This is the left wall of the housing over a mower's generator. Datum: machine centre and deck top; x forward, y left.

The wall's outer face is at y = 125, from x = -284 to -84, 230 high. The deck has 5.5 mm holes for it at x = -262 and -106, y = 113, reached only from below. The lid has the same pattern on top and is screwed from above. The control box's front wall, at x = -284, has a 5.5 mm hole at y = 113, 204 up. The generator's foot reaches y = 95, and its warm air must get out. A finned regulator, 90 long and 36 high, hangs inside at x = -180, 104 up, on two M5 screws 76 apart. Somebody may push the lid sideways with 200 N. Rain and clippings; 300 a year.

A flat 1.5 mm sheet would flap, so all four edges turn inwards. The foot and the top ledge are 22 mm wide and end at y = 103, which leaves 8 mm to the generator's foot. The rear return is as wide, for the screw into the control box. That screw ties the top of the wall, where the 200 N push arrives. The front return is 14 mm.

The piece is lasered and bent from DC01, then powder coated. Loose nuts would be hard to hold inside, so the foot, ledge and rear return have 6.4 mm holes for clinch nuts, and every screw is turned from outside.

Air leaves through two rows of seven upright slots, 44 x 7 mm, about 42 cm² in all. The rows leave a plain band 40 mm high between them. The regulator, 36 mm high, fits on it without covering a slot.

The part in CadQuery (millimetres):

```python
"""Housing side left."""

import cadquery as cq

CLEAR = {3: 3.4, 4: 4.5, 5: 5.5, 6: 6.6, 8: 9, 10: 11}  # clearance holes
THIN, THIN_R = 1.5, 1.5  # sheet of box, housing and guards, and its bend radius
BOX_X = -284
CLINCH = {4: (5.4, 7.9), 5: (6.4, 8.7)}  # hole and body of a clinch nut
HOUSING_X, HOUSING_HALF, HOUSING_H, HOUSING_LEDGE, HOUSING_RETURN = (BOX_X, -84), 125, 230, 22, 14
HOUSING_LID_X = -280
HOUSING_SCREWS = [(x, y) for x in (-262, -106) for y in (-113, 113)]
VENT_X, VENT_PITCH, VENTS, VENT_W, VENT_L, VENT_ROWS = -180, 17, 7, 7, 44, (62, 146)
BRACE_SCREWS = [(y, 204) for y in (-113, 113)]  # they tie its rear to the box
REGULATOR_AT, REGULATOR_SCREWS = (-180, 104), 76  # inside the left wall

t, bend, (rear, front) = THIN, THIN + THIN_R, HOUSING_X
y, inner = HOUSING_HALF, HOUSING_HALF - HOUSING_LEDGE


def strip(plane, edge, way, end):
    """The section of a flange bent from the wall at its outer edge and reaching in to y = end."""
    return (
        plane.moveTo(edge + way * 10, y)
        .lineTo(edge + way * bend, y)
        .tangentArcPoint((edge, y - bend), relative=False)
        .lineTo(edge, end)
        .lineTo(edge + way * t, end)
        .lineTo(edge + way * t, y - bend)
        .tangentArcPoint((edge + way * bend, y - t), relative=False)
        .lineTo(edge + way * 10, y - t)
        .close()
    )


side = cq.Workplane(origin=(rear + bend, y - t, bend)).box(
    front - rear - 2 * bend, t, HOUSING_H - 2 * bend, centered=False
)

# flanges at the bottom and top, then at the front and rear
for z, way in ((0, 1), (HOUSING_H, -1)):
    plane = cq.Workplane("ZY", origin=(front - 8, 0, 0))
    side = side.union(strip(plane, z, way, inner).extrude(front - HOUSING_LID_X - 10))
for x, way, end in ((front, -1, HOUSING_HALF - HOUSING_RETURN), (rear, 1, inner)):
    plane = cq.Workplane("XY", origin=(0, 0, 8))
    side = side.union(strip(plane, x, way, end).extrude(HOUSING_H - 16))

# clinch nut for the brace
side = side.cut(
    cq.Workplane("YZ", origin=(rear, 0, 0))
    .pushPoints([BRACE_SCREWS[1]])
    .circle(CLINCH[5][0] / 2)
    .extrude(t)
)

# vents
for z in VENT_ROWS:
    side = side.cut(
        cq.Workplane("XZ", origin=(VENT_X, y, z))
        .rarray(VENT_PITCH, 1, VENTS, 1)
        .slot2D(VENT_L, VENT_W, 90)
        .extrude(t)
    )

# regulator screws
side = side.cut(
    cq.Workplane("XZ", origin=(REGULATOR_AT[0], y, REGULATOR_AT[1]))
    .rarray(REGULATOR_SCREWS, 1, 2, 1)
    .circle(CLEAR[5] / 2)
    .extrude(t)
)

# clinch nuts in the bottom and top flanges
side = side.cut(
    cq.Workplane("XY")
    .pushPoints([p for p in HOUSING_SCREWS if p[1] > 0])
    .circle(CLINCH[5][0] / 2)
    .extrude(HOUSING_H)
)

result = side
```
